A floor scrubbing robot needs a level support for its 8 kg battery, standing on four posts at x ±160, y 8 and 112 mm (x across, y forward from the robot's centre), with M4 threads in their tops; the battery, whose case is 250 × 120 mm and centred on x 0, y 58, is held by M5 screws at x ±142, y 58 and 98, and an upright electronics panel by M5 screws at x ±106, y 138, all driven from above. A lidar ends 2 mm below the posts' tops at y 185 and sends a lead with a 14 × 11 mm plug up at x 0, y 146, while two sensors look forward and down through the support at x ±80, y 224, each needing 20 mm of clear width. The outer skin leaves 238 mm from the centre to the front and sides, with corner arcs about (±80, 80), two frame walls stand at x ±178 back from y 40, and 1,000 are needed a year.

Everything mounts from above and the lidar leaves only 2 mm below, so the support is a flat plate without flanges. I laser-cut it from 3.04 mm 5052-H32.

The battery's weight is centred on y 58, in line with its rear screws, so on each side it loads the plate there with up to 39 N, between posts 104 mm apart. That bends it with only 20.4 × 50 = 1,020 N mm, and the battery's case bridges the middle. That lets me open two 92 × 80 mm windows under it, which save about 0.12 kg.

Six 6.4 mm holes take clinch nuts for the M5 screws, because the plate is too thin for a good thread and no spanner reaches below. The posts get 4.5 mm clearance holes.

Two slots, 32 mm wide and open at the front edge, clear the sensors' view. The lidar's lead comes up with its plug on, which is 17 mm across its corners, so it gets a 24 mm hole with a bush that leaves 21 mm. A 16 mm hole would pass only the bare lead, because its bush leaves 13 mm, 4 mm too little for the plug. The sides step in to x ±176 beside the frame walls, and the front edge follows the skin with about 0.5 mm to spare.

The part in CadQuery (millimetres):

```python
"""Shelf. z is the height above the floor; the posts' tops, and so the plate's underside, lie at z = 201."""

import cadquery as cq

SIDES = (1, -1)  # right, left
FAR = 900  # beyond everything, for cuts that run right through
PLATE = 3.04
WALL = 3
CLEAR = {3: 3.4, 4: 4.5, 5: 5.5, 6: 6.6}  # clearance holes
CLINCH_HOLE = {3: 4.2, 4: 5.4, 5: 6.4}
STRAIGHT = 80
MID_Z1 = 430
MID_HALF = 196
MID_SLOPE = 0.2
CHASSIS_Z1 = 161
COLUMN_X = 180
COLUMN_Y1 = 40
SHELF_POST_L, SHELF_Y0 = 40, -5
SHELF_Z0 = CHASSIS_Z1 + SHELF_POST_L
SHELF_Z1 = SHELF_Z0 + PLATE
PANEL_Y = 121.6
PANEL_TOE_Y = 180
BATTERY, BATTERY_Y = (250, 120, 180), 58
LIDAR_LEAD_AT, LIDAR_LEAD_HOLE = (0, PANEL_Y + 24), 24  # its bush leaves 21, for a plug that is 17 across its corners
FRONT_DROP_X = 80


def mid_half(z):
    return MID_HALF + (MID_Z1 - z) * MID_SLOPE


def both(*points):
    return [(s * x, y) for s in SIDES for x, y in points]


def grid(w, h, x=0, y=0):
    return both((x + w / 2, y + h / 2), (x + w / 2, y - h / 2))


SHELF_POSTS = both((160, 8), (160, 112))
BATTERY_SCREWS = grid(BATTERY[0] + 34, 40, y=BATTERY_Y + 20)
PANEL_FOOT_SCREWS = both((106, PANEL_Y + 16))


def rounded(w, h, r, points=((0, 0),)):
    """Rectangles with corner radius r, as thick as the plate."""
    return (
        cq.Workplane("XY", origin=(0, 0, SHELF_Z0))
        .pushPoints(list(points))
        .rect(w, h)
        .extrude(PLATE)
        .edges("|Z")
        .fillet(r)
    )


half = mid_half(SHELF_Z1) - WALL - 0.6
back = cq.Workplane("XY", origin=(0, SHELF_Y0 - FAR / 2, SHELF_Z0)).rect(2 * FAR, FAR).extrude(PLATE)

shelf = (
    rounded(2 * half, 2 * half, half - STRAIGHT)
    .cut(back)
    .cut(rounded(200, 200, 4, both((COLUMN_X + 96, COLUMN_Y1 - 97))))
    .cut(rounded(92, 80, 10, both((58, BATTERY_Y))))
    .cut(rounded(32, 70, 5, both((FRONT_DROP_X, PANEL_TOE_Y + 60))))  # the drop sensors look through these
)

shelf = (
    shelf.faces(">Z")
    .workplane(origin=(0, 0, SHELF_Z1))
    .pushPoints(SHELF_POSTS)
    .hole(CLEAR[4])
    .pushPoints(BATTERY_SCREWS + PANEL_FOOT_SCREWS)
    .hole(CLINCH_HOLE[5])
    .pushPoints([LIDAR_LEAD_AT])
    .hole(LIDAR_LEAD_HOLE)
)

result = shelf
```
